The fixed base of a floor-standing robot arm carries its first joint and takes in the cables. Datum: floor level on the vertical joint axis, +y to the rear, mm.

- Floor: four M16 anchors on a 250 square; four 8 mm dowel holes at (±113, ±148).
- Lifting: four eye bolts in the foot carry the whole arm, 150 kg.
- Joint gearbox: Ø170, seated at z 228; nine M10 screws from below and one 6 mm dowel, all on Ø130.
- Cable sleeve under it: flange Ø76 × 6, four M4 on Ø66, bore 38. Both joints must hold grease, and old grease must drain outside.
- Turning parts sweep above z 236, out to radius 169. Only a thin pointer at radius 126 hangs lower, to z 231; its scale, 12 × 25, is glued on at (−29, 128), z 229.
- Stop post: Ø34 at (15, 152), sunk 40 from z 229, loaded with 8 kN.
- Connector plate: 186 × 150 at y 186, centred on z 96; six M5 at x ±87, z 36, 96 and 156.
- Harness bracket: two M5 from below at (±20, −37), z 206.
- Earth lug: one M4 from below at (−45, 10), z 204.
- Load: 1,800 N m tipping, 1,200 N m twisting.
- 600 a year; low weight is secondary.

The base stands still, so stiffness and cost come before weight: grey iron, sand cast foot down on one core. A cone with 10 mm walls joins the gearbox to a foot 322 mm square and 25 mm thick. Tipping is worst across a diagonal of the anchors, where it pulls one of them with 1,800 / 0.354 = 5.1 kN. In the full ring near the top it gives about 3.5 MPa, so casting sets the wall.

The gearbox centres in a recess 4 mm deep, with its top face at z 232, 4 mm below the turning parts. A radial slot takes the dowel, so the dowel sets only the angle. O-ring grooves seal gearbox and sleeve, and a drilled way leads the grease out through the deck.

The connector housing is cast on as a box at the rear, open inward. A thick pad beside the deck gives the stop post its 40 mm of depth. Machined faces mostly carry about 3 mm of stock, and the outside has at least 1.2° of draft.

The four lifting threads are M8. An M10 eye bolt's eye is 45 mm across and needs 22.5 mm round its thread, but the cone stands 21.6 mm away, so that bolt can't be screwed down to its collar. The M8 eye is 36 mm across and needs 18 mm, where the cone leaves it 21 mm. On slings that slant by up to 45° each M8 bolt still bears 95 kg, so two of the four are enough for the arm: 2 × 95 = 190 kg against 150 kg.

The model, in build123d:

```python
"""Base."""

import functools
import math
from collections import namedtuple
from build123d import *

TURRET_HEIGHT = 282  # floor to the turret's underside
DRAFT = math.tan(math.radians(1.2))
STOCK = 3  # on cast faces that are machined
LEAD = 0.5  # lead-in of seats and spigots
BLEND = 5  # inside corners of castings
SHEET = 3.04  # 11 gauge
TOOLING_HOLE = 6.6  # by which a casting is screwed to its fixture
THREAD_PITCH = {3: 0.5, 4: 0.7, 5: 0.8, 6: 1, 8: 1.25, 10: 1.5, 12: 1.75}
TAP_DRILL = {3: 2.5, 4: 3.3, 5: 4.2, 6: 5, 8: 6.8, 10: 8.5, 12: 10.2}
CLEARANCE = {3: 3.4, 4: 4.5, 5: 5.5, 6: 6.6, 8: 9, 10: 11, 12: 13.5}
HEAD = {3: (5.5, 2.5), 4: (7, 3), 5: (8.5, 4), 6: (10, 5), 8: (13, 6), 10: (16, 8), 12: (18, 10)}  # ISO 4762: diameter, key
COUNTERBORE = {3: 6.5, 4: 8, 5: 10, 6: 11, 8: 15, 10: 18}
WAYS = {"+X": (1, 0, 0), "-X": (-1, 0, 0), "+Y": (0, 1, 0), "-Y": (0, -1, 0), "+Z": (0, 0, 1), "-Z": (0, 0, -1)}
Screws = namedtuple("Screws", "places size length grip past washer", defaults=[0, (0, 0, 0)])
TOOTHED_4 = (4.3, 8, 0.5)
TOOTHED_5 = (5.3, 10, 0.6)
Seat = namedtuple("Seat", "place d depth lead", defaults=[0])  # a round, flat-bottomed cut


def at(point, way):
    """A frame at the point whose z looks the given way."""
    return Plane(origin=point, x_dir=(0, 1, 0) if way[1] == "X" else (1, 0, 0), z_dir=WAYS[way]).location


def ring(place, circle, count, start=0):
    return [place * Rot(0, 0, start + 360 * k / count) * Pos(circle / 2, 0, 0) for k in range(count)]


def grid(place, xs, ys):
    return [place * Pos(x, y, 0) for y in ys for x in xs]


def up(place, height):
    return place * Pos(0, 0, height)


def flipped(place):
    return place * Rot(180, 0, 0)


def oblong(x0, y0, x1, y1, r):
    """The four corner discs of a rounded rectangle."""
    return [(x0 + r, y0 + r, r), (x1 - r, y0 + r, r), (x1 - r, y1 - r, r), (x0 + r, y1 - r, r)]


ORING_GROOVE = (3.3, 1.95)  # width, depth
J1_CARRIER_D, J1_CARRIER_T, J1_CARRIER_CIRCLE = 170, 54, 130
J1_GREASE_CIRCLE = 88
EARTH_LUG_T, EARTH_BOSS, EARTH_SPOT = 1, 14, 18
POST_D = 34
BUFFER_LENGTH = 20
POST_SUNK = 40
POST_SCREW = 8
POST_HEAD_ROOM = 12
Clip = namedtuple("Clip", "d width screw")  # rubber-lined P-clips
HARNESS_CLIP = Clip(30, 15, 6)
CLIP_WALL = 2.3
LARGE_DOWEL = (6, 12)
DOWEL_OUT = 4
DOWEL_TRAVEL = 2
GREASE_PLUG = (10, 1, 8)  # DIN 906 M10x1: thread, pitch, length


def post_seats(places):
    return [Seat(place, POST_D, POST_SUNK, LEAD) for place in places]


def post_screws(seats, height, length):
    """For posts that stand so high above their seats' mouths."""
    return Screws([up(seat.place, -POST_SUNK) for seat in seats], POST_SCREW, length, POST_SUNK + height - POST_HEAD_ROOM)


def clip_axis(clip):
    """How far the clip's middle lies beside its screw, and above its seat."""
    rise = clip.d / 2 + CLIP_WALL
    return math.ceil(rise + HEAD[clip.screw][0] / 2), rise


def clip_seat(clip, middle, way, turn):
    """Where the screw goes in, for a clip round that point."""
    aside, rise = clip_axis(clip)
    return at(middle, way) * Rot(0, 0, turn) * Pos(aside, 0, -rise)


def earth_stud(place):
    return Screws([place], 4, 6, EARTH_LUG_T, washer=TOOTHED_4)


FOOT, FOOT_T, ANCHOR_PITCH, ANCHOR_HOLE, ANCHOR_SPOT = 322, 25, 250, 18, 32
BASE_LOW_R, BASE_TOP_R, BASE_TOP = 158, 133, 226
BASE_WALL, BASE_DECK, BASE_BOSS_R = 10, 20, 95
PANEL_Y, PANEL_W, PANEL_TOP, PANEL_WINDOW = 186, 190, 178, (158, 34, 158)  # connector housing
PANEL_Z = (PANEL_WINDOW[1] + PANEL_WINDOW[2]) / 2
PANEL_T = 4.76
J1_STOP_AT, J1_STOP_PAD, J1_STOP_Z = (15, 152), (-45, 105, 45, 178), 229
CARRIER_Z = TURRET_HEIGHT - J1_CARRIER_T
BASE_FACE_Z = CARRIER_Z + 4
SLEEVE_FLANGE_T = 6
J1_SLEEVE_CIRCLE = 66
J1_SLEEVE_FLANGE = 76
BASE_CARRIER_SEAT = Seat(at((0, 0, BASE_FACE_Z), "+Z"), J1_CARRIER_D, BASE_FACE_Z - CARRIER_Z, LEAD)
BASE_SLEEVE_SEAT = Seat(at((0, 0, CARRIER_Z), "+Z"), J1_SLEEVE_FLANGE, SLEEVE_FLANGE_T, LEAD)
BASE_O_RINGS = [(up(BASE_SLEEVE_SEAT.place, -SLEEVE_FLANGE_T), 50), (BASE_SLEEVE_SEAT.place, 100)]  # face and bore, under sleeve and carrier
BASE_CORE_HOLE = 44
ANCHORS = grid(at((0, 0, FOOT_T), "+Z"), (-ANCHOR_PITCH / 2, ANCHOR_PITCH / 2), (-ANCHOR_PITCH / 2, ANCHOR_PITCH / 2))
ANCHOR_SPOT_DEPTH = 1.5
FOOT_DOWELS, FOOT_DOWEL = grid(at((0, 0, 0), "-Z"), (-113, 113), (-148, 148)), 8
LIFTING_THREADS, LIFTING_SPOT = Screws(grid(at((0, 0, 0), "-Z"), (-146, 146), (-100, 100)), 8, FOOT_T, 0), 26  # for four eye bolts DIN 580 M8, 95 kg each on slings at 45 degrees; an M10 eye would meet the cone
LIFTING_SEATS = [flipped(up(place, -FOOT_T)) for place in LIFTING_THREADS.places]
BASE_TOOLING_HOLES = ring(at((0, 0, BASE_FACE_Z + STOCK), "+Z"), 156, 3, 20)
J1_CARRIER_SCREWS = Screws(ring(at((0, 0, CARRIER_Z), "-Z"), J1_CARRIER_CIRCLE, 9), 10, 40, 20)
J1_SLEEVE_SCREWS = Screws(ring(at((0, 0, CARRIER_Z - SLEEVE_FLANGE_T), "+Z"), J1_SLEEVE_CIRCLE, 4, 45), 4, 12, SLEEVE_FLANGE_T)
J1_PIN = ring(at((0, 0, CARRIER_Z), "+Z"), J1_CARRIER_CIRCLE, 1, 180)[0]
J1_STOP_SEATS = post_seats([at((*J1_STOP_AT, J1_STOP_Z), "+Z")])
J1_STOP_SCREW = post_screws(J1_STOP_SEATS, BUFFER_LENGTH, 60)
DRAIN, DRAIN_Z, DRAIN_R, DRAIN_PORT_D = Rot(0, 0, 60), 215, 134.4, 6
DRAIN_PORT = DRAIN * at((J1_GREASE_CIRCLE / 2, 0, CARRIER_Z), "+Z")
BASE_GREASE = [(DRAIN * at((DRAIN_R, 0, DRAIN_Z), "+X"), DRAIN_R - J1_GREASE_CIRCLE / 2 + DRAIN_PORT_D / 2)]
BASE_CLIP_Z = 80
BRACKET_HOLES = ((-20, 20), [20])
BASE_CLIP = clip_seat(HARNESS_CLIP, (0, 0, BASE_CLIP_Z), "+Y", 0)
BRACKET = at((0, BASE_CLIP.position.Y, BASE_TOP - BASE_DECK), "-Z")
BRACKET_SCREWS = Screws(grid(BRACKET, *BRACKET_HOLES), 5, 12, SHEET)
BASE_EARTH = earth_stud(at((-45, 10, BASE_TOP - BASE_DECK - 2), "-Z") * Rot(0, 0, 90))
PANEL = at((0, PANEL_Y, PANEL_Z), "+Y")
PANEL_HOLES = ((-87, 87), (-60, 0, 60))
PANEL_SCREWS = Screws(grid(PANEL, *PANEL_HOLES), 5, 12, PANEL_T, washer=TOOTHED_5)


def tangents(discs, inset=0):
    """Each disc (x, y, r) of an anticlockwise outline, with the angles at which the outline meets and leaves it; r < 0 is a hollow."""
    discs = [(x, y, r - inset) for x, y, r in discs]
    normals = []
    for (x0, y0, r0), (x1, y1, r1) in zip(discs, discs[1:] + discs[:1]):
        normals.append(math.atan2(y1 - y0, x1 - x0) - math.acos((r0 - r1) / math.hypot(x1 - x0, y1 - y0)))
    return [(x, y, r, normals[k - 1], normals[k]) for k, (x, y, r) in enumerate(discs)]


def outline(discs, inset=0):
    """The face that a band drawn round the discs encloses."""
    if len(discs) == 1:
        x, y, r = discs[0]
        return Face(Wire.make_circle(r - inset, Plane.XY.shift_origin((x, y, 0))))
    arcs = []
    for x, y, r, a, b in tangents(discs, inset):
        turn = (b - a) % math.tau if r >= 0 else -((a - b) % math.tau)
        arcs.append([(x + r * math.cos(t), y + r * math.sin(t)) for t in (a, a + turn / 2, b)])
    edges = []
    for arc, following in zip(arcs, arcs[1:] + arcs[:1]):
        if math.dist(arc[0], arc[2]) > 1e-6:
            edges.append(Edge.make_three_point_arc(*arc))
        edges.append(Edge.make_line(arc[2], following[0]))
    return Face(Wire(edges))


def stepped(plane, discs, levels):
    """A solid through the outline at each (height, inset) above the plane."""
    return Solid.make_loft([(plane.offset(h) * outline(discs, inset)).outer_wire() for h, inset in levels], ruled=True)


def prism(plane, discs, low, high, inset=0):
    return Solid.extrude(plane.offset(low) * outline(discs, inset), plane.z_dir * (high - low))


def drafted(parting, discs, low, high, edge=0, inset=0):
    """A prism that narrows away from the parting plane; edge rounds the ends that don't lie in it."""
    solid = stepped(parting, discs, [(h, inset + DRAFT * abs(h)) for h in sorted({low, high} | ({0} if low < 0 < high else set()))])
    ends = [h for h in (low, high) if h and (low < 0 < high or abs(h) == max(abs(low), abs(high)))]
    rims = [e for h in ends for e in solid.edges() if all(abs(parting.to_local_coords(e @ t).Z - h) < 1e-4 for t in (0, 0.5, 1))]
    return solid.fillet(edge, rims) if edge else solid


def turned(profile, place=Location()):
    """A solid of revolution about the place's z, through (radius, z) corners."""
    return Solid.revolve(Face(Wire.make_polygon([(r, 0, z) for r, z in profile])), 360, Axis.Z).moved(place)


def barrel(place, d, low, high):
    return turned([(0, low), (d / 2, low), (d / 2, high), (0, high)], place)


def earth_boss(stud):
    return barrel(stud.places[0], EARTH_BOSS, -8, 2)


def earth_seat(stud):
    drill(stud.places, EARTH_SPOT, 0, STOCK)
    tap(stud)


def blend(builder, radius=BLEND):
    """Rounds the seam where the last body joined the casting."""
    fillet(builder.edges(Select.NEW), radius)


def sink(*seats):
    """Cuts round seats, each with its lead-in."""
    for place, d, depth, lead in seats:
        mouth = [(d / 2, -lead), (d / 2 + lead, 0), (d / 2 + lead, 0.01)] if lead else [(d / 2, 0.01)]
        add(turned([(0, -depth), (d / 2, -depth), *mouth, (0, 0.01)], place), mode=Mode.SUBTRACT)


def skim(place, discs, height):
    """Machines a flat: takes away what stands above the place, within the outline."""
    add(prism(Plane(place), discs, 0, height), mode=Mode.SUBTRACT)


def drill(places, d, depth, above=0):
    add([barrel(place, d, -depth, above) for place in places], mode=Mode.SUBTRACT)


def thread_depth(screws):
    return math.ceil(screws.length - screws.grip + 2 * THREAD_PITCH[screws.size]) + screws.past


def drill_depth(screws):
    return thread_depth(screws) + math.ceil(2 * THREAD_PITCH[screws.size])


def tap(*patterns):
    """Tapped holes, with the tap drill's run-on."""
    for s in patterns:
        major, minor, full, deep = s.size / 2, TAP_DRILL[s.size] / 2, thread_depth(s), drill_depth(s)
        profile = [(0, 0.5), (0, -deep - 0.364 * minor), (minor, -deep), (minor, -full), (major, -full), (major, 0.5)]
        add([turned(profile, place) for place in s.places], mode=Mode.SUBTRACT)


def clear(screws, counterbore=0):
    """Clearance holes through what the screws clamp, counterbored so far above their heads' seats."""
    seats = [up(place, screws.grip) for place in screws.places]
    drill(seats, CLEARANCE[screws.size], screws.grip + 1, 1)
    if counterbore:
        drill(seats, COUNTERBORE[screws.size], 0, counterbore)


def grease_ways(ways):
    d, pitch, length = GREASE_PLUG
    for place, depth in ways:
        r = (d - pitch) / 2
        drill([place], d, length + 3 * pitch, 2)
        add(turned([(0, 0), (0, -depth - 0.6 * r), (r, -depth), (r, 0)], place), mode=Mode.SUBTRACT)


def dowel_slot(place, dowel, depth=DOWEL_OUT + 1):
    """A slot along the place's x."""
    add(prism(Plane(place), [(-DOWEL_TRAVEL / 2, 0, dowel[0] / 2), (DOWEL_TRAVEL / 2, 0, dowel[0] / 2)], -depth, 0), mode=Mode.SUBTRACT)


BASE_PARTING = Plane.XY.offset(-STOCK)


@functools.cache
def base_blank():
    with BuildPart() as blank:
        add(drafted(BASE_PARTING, oblong(-FOOT / 2, -FOOT / 2, FOOT / 2, FOOT / 2, (FOOT - ANCHOR_PITCH) / 2), 0, FOOT_T + STOCK, 2))
        with BuildSketch(Plane.XZ) as cone:
            Polygon((0, FOOT_T), (BASE_LOW_R, FOOT_T), (BASE_TOP_R, BASE_TOP), (BASE_BOSS_R + 2, BASE_TOP), (BASE_BOSS_R, BASE_FACE_Z + STOCK), (0, BASE_FACE_Z + STOCK), align=None)
            fillet(cone.vertices().filter_by(lambda v: abs(v.X - BASE_TOP_R) < 0.1), 6)
            fillet(cone.vertices().filter_by(lambda v: abs(v.X - BASE_BOSS_R - 2) < 0.1), 3)
        revolve(axis=Axis.Z)
        add(drafted(BASE_PARTING, oblong(-PANEL_W / 2 - 4, 60, PANEL_W / 2 + 4, PANEL_Y + 5.5, 10), 0, PANEL_TOP + STOCK, 4))  # connector housing
        blend(blank)
        add(drafted(Plane.XY.offset(PANEL_TOP - 10), oblong(*J1_STOP_PAD, 12), 0, J1_STOP_Z + STOCK - PANEL_TOP + 10))
        blend(blank)
    return blank.part


@functools.cache
def base_room(past=0):
    ceiling, low = BASE_TOP - BASE_DECK, -STOCK - past
    half, sill, lintel = PANEL_WINDOW[0] / 2, *PANEL_WINDOW[1:]
    with BuildPart() as room:
        with BuildSketch(Plane.XZ) as cone:
            Polygon((0, low), (BASE_LOW_R - BASE_WALL, low), (BASE_LOW_R - BASE_WALL, FOOT_T), (BASE_TOP_R - BASE_WALL + 2, ceiling), (BASE_CORE_HOLE / 2, ceiling), (BASE_CORE_HOLE / 2, BASE_FACE_Z + STOCK + past), (0, BASE_FACE_Z + STOCK + past), align=None)
            fillet(cone.vertices().filter_by(lambda v: abs(v.X - BASE_TOP_R + BASE_WALL - 2) < 0.1), 10)
        revolve(axis=Axis.Z)
        add(prism(Plane.XZ, oblong(-half, sill, half, lintel, 8), -PANEL_Y - 8 - past, -60))
        add(earth_boss(BASE_EARTH), mode=Mode.SUBTRACT)
    return room.part


BASE_STOP_SKIM = (at((0, 0, J1_STOP_Z), "+Z"), oblong(J1_STOP_PAD[0] - 4, J1_STOP_PAD[1], J1_STOP_PAD[2] + 4, J1_STOP_PAD[3] + 4, 0), STOCK)

with BuildPart() as base:
    add(base_blank())
    add(base_room(1), mode=Mode.SUBTRACT)
    split(bisect_by=Plane.XY)
    split(bisect_by=Plane.XY.offset(BASE_FACE_Z), keep=Keep.BOTTOM)
    split(bisect_by=Plane(PANEL), keep=Keep.BOTTOM)
    skim(*BASE_STOP_SKIM)
    sink(BASE_CARRIER_SEAT, BASE_SLEEVE_SEAT, *J1_STOP_SEATS)
    for face, bore in BASE_O_RINGS:
        with BuildSketch(face):
            Circle(bore / 2 + ORING_GROOVE[0])
            Circle(bore / 2, mode=Mode.SUBTRACT)
        extrude(amount=-ORING_GROOVE[1], mode=Mode.SUBTRACT)
    drill(ANCHORS, ANCHOR_HOLE, FOOT_T)
    drill(ANCHORS, ANCHOR_SPOT, ANCHOR_SPOT_DEPTH, 1)
    drill(LIFTING_SEATS, LIFTING_SPOT, ANCHOR_SPOT_DEPTH, 1)
    drill(FOOT_DOWELS, FOOT_DOWEL, FOOT_T)
    drill(BASE_TOOLING_HOLES, TOOLING_HOLE, 2 * BASE_DECK)
    clear(J1_CARRIER_SCREWS, 4)
    tap(J1_SLEEVE_SCREWS, J1_STOP_SCREW, PANEL_SCREWS, BRACKET_SCREWS, LIFTING_THREADS)
    dowel_slot(J1_PIN, LARGE_DOWEL)
    drill([DRAIN_PORT], DRAIN_PORT_D, CARRIER_Z - DRAIN_Z)
    grease_ways(BASE_GREASE)
    earth_seat(BASE_EARTH)

result = base.part
```
